- For four small double-acting rams, 20 pistons a year.
- Bore 10 mm, in brass. Seal: one 8 x 1 mm nitrile O-ring.
- The rod screws in with an M3 thread 4.5 mm long and seats on the piston's face.
- The piston body may take 5 mm of the ram's length.
- The bore ends in a relief, 9.8 mm across and 0.6 mm deep. From there a central recess, 6.5 mm across, reaches 3.5 mm below the bore's end. The oil port enters the side of this recess, and its drill cuts a groove about 2.1 mm wide into the recess's floor, to 0.8 mm from the axis.
- The piston itself ends the ram's travel there, and oil must still reach it to start it again.
- Pressure up to 3.5 MPa from either side, 275 N. No leak along the rod's thread.

A nose solves the end stop: 5 mm across and 3.5 mm long, it lands on the recess's floor. The 0.75 mm left round it lets oil in from the port, and the relief keeps 0.6 mm open under the body. The port's groove leaves 12.6 mm² of the nose's end face to bear on the floor, which carries 275 N at about 22 MPa.

The nose also gives length for a blind M3 thread, 5.3 mm deep. Its drill point leaves 1.7 mm of metal, so no oil can pass along the thread.

I turn it from aluminium, light and soft enough not to score the brass. The body is 9.94 mm across and 5 mm long. A groove 1.4 mm wide and 8.36 mm in diameter leaves the 1 mm O-ring 0.82 mm in the bore, a squeeze of 18 %. Body, groove and thread come from one chucking, so they run true to each other.

The model, in FreeCAD:

```python
"""Piston."""

from math import radians, tan
import FreeCAD as App
import Part
from FreeCAD import Vector

BORE = 10
PISTON_L = 5
PISTON_NOSE = 3.5
PISTON_THREAD = 5.3
PITCH = {1.6: 0.35, 2: 0.4, 2.5: 0.45, 3: 0.5, 4: 0.7, 5: 0.8, 6: 1, 6.35: 1.27, 8: 1.25}
UP = Vector(0, 0, 1)
DOWN = Vector(0, 0, -1)


def turned(*corners):
    """Revolves the half section (r, z) about z."""
    points = [Vector(r, 0, z) for r, z in corners]
    section = Part.Face(Part.makePolygon(points + points[:1]))
    return section.revolve(Vector(0, 0, 0), UP, 360)


def tapped(point, way, size, depth):
    """Blind metric thread, drilled two pitches deeper."""
    core, floor = round((size - PITCH[size]) * 20) / 40, depth + 2 * PITCH[size]
    hole = turned((0, 0), (size / 2, 0), (size / 2, depth), (core, depth), (core, floor), (0, floor + core * tan(radians(20))))
    hole.Placement = App.Placement(point, App.Rotation(UP, way))
    return hole


r = (BORE - 0.06) / 2
part = turned((0, -PISTON_NOSE), (2.2, -PISTON_NOSE), (2.5, 0.3 - PISTON_NOSE), (2.5, 0), (r - 0.3, 0), (r, 0.3), (r, 1.8), (4.18, 1.8), (4.18, 3.2), (r, 3.2), (r, PISTON_L - 0.3), (r - 0.3, PISTON_L), (0, PISTON_L))
part = part.cut(tapped(Vector(0, 0, PISTON_L), DOWN, 3, PISTON_THREAD))

result = part
Part.show(result)
```
